A small block inside the rim of a jet pod's plastic shell gives one M5 screw of the deck something to hold. Heights are from the floor and radii from the pod's upright axis: the shell's inner face stands at radius 850.2 at its top edge, z 1000, and curves in by 0.8 mm at z 968, while the deck's skirt above has its inner face at 851.5 at z 1000, leaning in 2°, with the screw square to it at z 1016. A rider leaning on the deck spreads his weight over seven screws, so allow 200 N here, outdoors; 24 are needed a year.

The block has to lie on two different faces, a curved one below the rim and a leaning one above it. Sintered PA12 follows both without a mould, which suits 24 a year.

The lower part is bonded to the shell from z 968 to 1000, with 0.1 mm left for glue. A 3° span is about 44 mm long, so the bond has some 1,400 mm² and carries 200 N straight down at 0.14 MPa. The screw stands 32 mm above the bond's middle, so 200 N pushing inward also pries: 6,400 N mm on 44 × 32² / 6 = 7,500 mm³ adds 0.85 MPa, which makes 1.0 MPa at the top edge. Epoxy holds a few MPa on roughened plastic, so both faces are roughened first.

The upper part reaches z 1028, 12 mm above the screw. It is 11 mm thick there, room for an 8 mm threaded insert melted into a 6 mm hole. The hole goes right through, so a long screw cannot bottom. A 3 mm bevel on the top outer edge guides the deck's skirt down over it.

CAD program (FreeCAD, mm):

```python
"""Front cleat."""

import math
import FreeCAD as App
import Part
from FreeCAD import Vector

DECK_R = 853
RIM_Z = 1000  # seam between the decks and what lies under them
DECK_WALL = 1.5
DECK_SCREW_Z = 1016
DRAFT = 2
BOWL_ARC = 650
BOWL_WALL = 2.8
CLEAT_SPAN, CLEAT_Z, CLEAT_WALL, GLUE_LINE = 3, (968, 1028), 11, 0.1
Y, Z = Vector(0, 1, 0), Vector(0, 0, 1)


def sin(a):
    return math.sin(math.radians(a))


def cos(a):
    return math.cos(math.radians(a))


def tan(a):
    return math.tan(math.radians(a))


def asin(v):
    return math.degrees(math.asin(v))


def steps(a, b, count):
    return [a + (b - a) * k / count for k in range(count + 1)]


def bowl_point(dip, depth=0):
    """A point of the bowl, depth under its outer face; dip is the angle down from the rim."""
    arc = BOWL_ARC - depth
    return Vector(0, DECK_R - BOWL_ARC + arc * cos(dip), RIM_Z - arc * sin(dip))


def dip_at(z):
    return asin((RIM_Z - z) / BOWL_ARC)


def skirt_seat():
    """A place for a screw on a deck's outer skirt, and the way it faces."""
    return Y * (DECK_R - (DECK_SCREW_Z - RIM_Z) * tan(DRAFT)) + Z * DECK_SCREW_Z, Y + Z * tan(DRAFT)


def make_cleat():
    """Bonded inside the bowl's rim, it takes a deck's screw; drawn dead aft."""
    low, high = CLEAT_Z
    skirt = lambda z: DECK_R - DECK_WALL - GLUE_LINE - (z - RIM_Z) * tan(DRAFT)
    face = [bowl_point(dip, BOWL_WALL + GLUE_LINE) for dip in steps(dip_at(low), 0, 10)]
    bonded = Part.BSplineCurve()
    bonded.interpolate(face)
    back = skirt(high) - CLEAT_WALL
    outline = Part.makePolygon([
        face[-1],
        Vector(0, skirt(RIM_Z), RIM_Z + 1),
        Vector(0, skirt(high - 3), high - 3),
        Vector(0, skirt(high) - 3, high),
        Vector(0, back, high),
        Vector(0, back, low - 4),
        face[0] - Y * 4 - Z * 4,
        face[0],
    ])
    profile = Part.Face(Part.Wire([bonded.toShape()] + outline.Edges))
    profile.rotate(Vector(0, 0, 0), Z, -CLEAT_SPAN / 2)
    part = profile.revolve(Vector(0, 0, 0), Z, CLEAT_SPAN)
    seat, out = skirt_seat()
    return part.cut(Part.makeCylinder(6 / 2, 2 * CLEAT_WALL, seat, out * -1))


result = make_cleat()
Part.show(result)
```
